Where the film enters a band sealer, each of its two bands turns round a free wheel. This is that wheel.

The datum is the shoulder of a 6 mm stud that doesn't turn. A retaining clip sits 18 mm from it. The band is 15 mm wide and 0.25 mm thick, and its middle runs 9 mm from the shoulder. It must keep to the middle by itself once the stud has been squared. The two studs are parallel and 50 mm apart, one above the other. The film slips in between the bands there, so they must stand about 1 mm apart.

A spring pushes the stud and tightens the band, so the wheel carries 22 to 37 N. The band runs at up to 12 m/min. The air is about 50 °C, since heaters are near. No greasing in service. The yearly number is 1600.

The diameter follows from the gap: 50 mm between the studs, less two bands of 0.25 mm and about 1 mm for the film. I take 48.4 mm, which leaves 1.1 mm.

To keep the band in the middle, the tread is crowned. Its middle third is cylindrical, and each outer third falls by 0.2 mm on the radius.

Two sealed 626 bearings, 6 x 19 x 6 mm, carry the load easily at about 80 rpm and need no grease. They lie flush with the faces of the 18 mm wide wheel, so the clip slides on. A 16 mm bore between them leaves a shoulder for each outer ring.

The wheel is turned from aluminium bar in two chuckings. Its seats are 0.01 mm under size. Aluminium grows more than the bearing steel, and about 45 K of warming would use up that press. At 50 °C some grip is left; the wheel's real temperature must be measured.

The part in CadQuery (millimetres):

```python
"""Idler wheel."""

import cadquery as cq

LIGHT_PRESS = 0.01
BEARINGS = {"6201": (12, 32, 10), "6001": (12, 28, 8), "6000": (10, 26, 8), "6900": (10, 22, 6), "626": (6, 19, 6)}
CROWN = 0.2
AXIS_Z = 25
BAND_T = 0.25
FILM_GAP = 0.1
WHEEL_W, WHEEL_D = 18, 2 * (AXIS_Z - BAND_T) - FILM_GAP
IDLER_D = WHEEL_D - 1
WHEEL_BORE = 16


def crown(wheel, z, d, width):
    """Eases a tread toward both edges, so that its belt keeps to the middle."""
    for edge, inner in ((z, z + width / 3), (z + width, z + 2 * width / 3)):
        relief = (
            cq.Workplane("XZ")
            .polyline([(d / 2, inner), (d / 2 - CROWN, edge), (d, edge), (d, inner)])
            .close()
            .revolve(360, (0, 0), (0, 1))
        )
        wheel = wheel.cut(relief)
    return wheel


def free_wheel(diameter, width):
    """A wheel on two 626 bearings, flush with its faces so that the stud's clip slides on."""
    _, outside, w = BEARINGS["626"]
    return (
        cq.Workplane("XY")
        .circle(diameter / 2)
        .extrude(width)
        .faces("|Z")
        .edges()
        .chamfer(0.6)
        .faces(">Z")
        .workplane()
        .cboreHole(WHEEL_BORE, outside - LIGHT_PRESS, w)
        .faces("<Z")
        .workplane()
        .hole(outside - LIGHT_PRESS, w)
    )


result = crown(free_wheel(IDLER_D, WHEEL_W), 0, IDLER_D, WHEEL_W)
```
